Where a robot's deck meets its sheet-metal walls there is a raw edge and a 0.5 mm gap all round. We want one red trim piece that covers both and takes the knocks.

From the middle of the deck: the deck is 279 × 228 mm, its top face is the height datum, and the walls measure 283 × 232 mm outside with corners of 4.5 mm, ending 0.5 mm below the datum. Two posts under the deck offer M4 threads at x ±101, 2 mm ahead of the middle. Screw heads 7.6 mm across and 2.2 mm high stand on the deck at x ±43, 107 mm ahead.

Stay within 300 × 250 mm, and rise no more than 6 mm, so that goods slide on. Indoor use, 200 a year.

The rim is a frame of 286 × 235 mm, 8 mm wide and 4 mm high, resting on the deck's edge. A skirt 1 mm thick hangs 2 mm down outside the walls with 0.5 mm of play, so it hides the gap and keeps the walls' top edge from springing outward.

Such a thin frame would be weak at glued joints, so it is made in one piece. It is sintered from nylon powder, which needs no mould at 200 a year and no supports under the skirt. PA12 bends under a knock and takes red dye, so scratches show less than in paint.

Two tabs, 14 mm wide, reach in to the posts, so the screws that hold the deck there hold the rim too. Their roots have 3 mm fillets. Two pockets 2.6 mm deep clear the front screw heads. The top outer edge is chamfered by 0.8 mm.

The two screws have M4 pan heads, 8 mm across and 3.1 mm high. Standing on the full 4 mm of the tabs, they would reach 7.1 mm above the deck, 1.1 mm too high for goods to slide over. So each screw hole has a counterbore from above, 9 mm wide and 1.5 mm deep; this brings the heads down to 5.6 mm, within the 6 mm limit, and leaves 2.5 mm of nylon under them.

The part in build123d (millimetres):

```python
"""Rim. Red edge that caps the shell and the deck, held by two tabs."""

import math
from build123d import *

WIDTH = 286
LENGTH = 235
CLEAR = {2: 2.4, 3: 3.4, 4: 4.5, 5: 5.5, 6: 6.6, 8: 9}  # clearance holes
RIM_W, RIM_H, RIM_R, RIM_SKIRT, RIM_OVERHANG, RIM_FIT = 8, 4, 6, 2, 1.5, 0.5
TAB_W = 14
SHELL_W, SHELL_L = WIDTH - 2 * RIM_OVERHANG, LENGTH - 2 * RIM_OVERHANG
SHELL_T = 1.5
SHELL_R = 3
FRONT_POSTS = [(43, -107), (-43, -107)]
SIDE_POSTS = [(101, -2), (-101, -2)]
UP = (Align.CENTER, Align.CENTER, Align.MIN)


def circles(points, diameter, mode=Mode.SUBTRACT):
    """Holes in the sketch that is being drawn."""
    with Locations(*points):
        Circle(diameter / 2, mode=mode)


inner = WIDTH / 2 - RIM_W
with BuildPart() as rim:
    with BuildSketch():
        RectangleRounded(WIDTH, LENGTH, RIM_R)
        RectangleRounded(2 * inner, LENGTH - 2 * RIM_W, 3, mode=Mode.SUBTRACT)
        for x, y in SIDE_POSTS:
            with Locations(((x + math.copysign(inner, x)) / 2, y)):
                SlotCenterToCenter(inner - abs(x), TAB_W)
        circles(SIDE_POSTS, CLEAR[4])
    extrude(amount=RIM_H)
    roots = [e for e in rim.edges().filter_by(Axis.Z) if abs(abs(e.center().X) - inner) < 0.01 and abs(e.center().Y) < TAB_W]
    fillet(roots, 3)
    chamfer(rim.faces().sort_by(Axis.Z)[-1].outer_wire().edges(), 0.8)
    with BuildSketch():  # skirt over the shell's edge
        RectangleRounded(WIDTH, LENGTH, RIM_R)
        RectangleRounded(SHELL_W + 2 * RIM_FIT, SHELL_L + 2 * RIM_FIT, SHELL_R + SHELL_T + RIM_FIT, mode=Mode.SUBTRACT)
    extrude(amount=-RIM_SKIRT)
    with Locations(*FRONT_POSTS):  # room for the deck's front screws
        Cylinder(4.5, 2.6, align=UP, mode=Mode.SUBTRACT)
    with Locations(*[(x, y, RIM_H - 1.5) for x, y in SIDE_POSTS]):  # counterbores that sink the rim's own screws
        Cylinder(4.5, 1.5, align=UP, mode=Mode.SUBTRACT)

result = rim.part
```
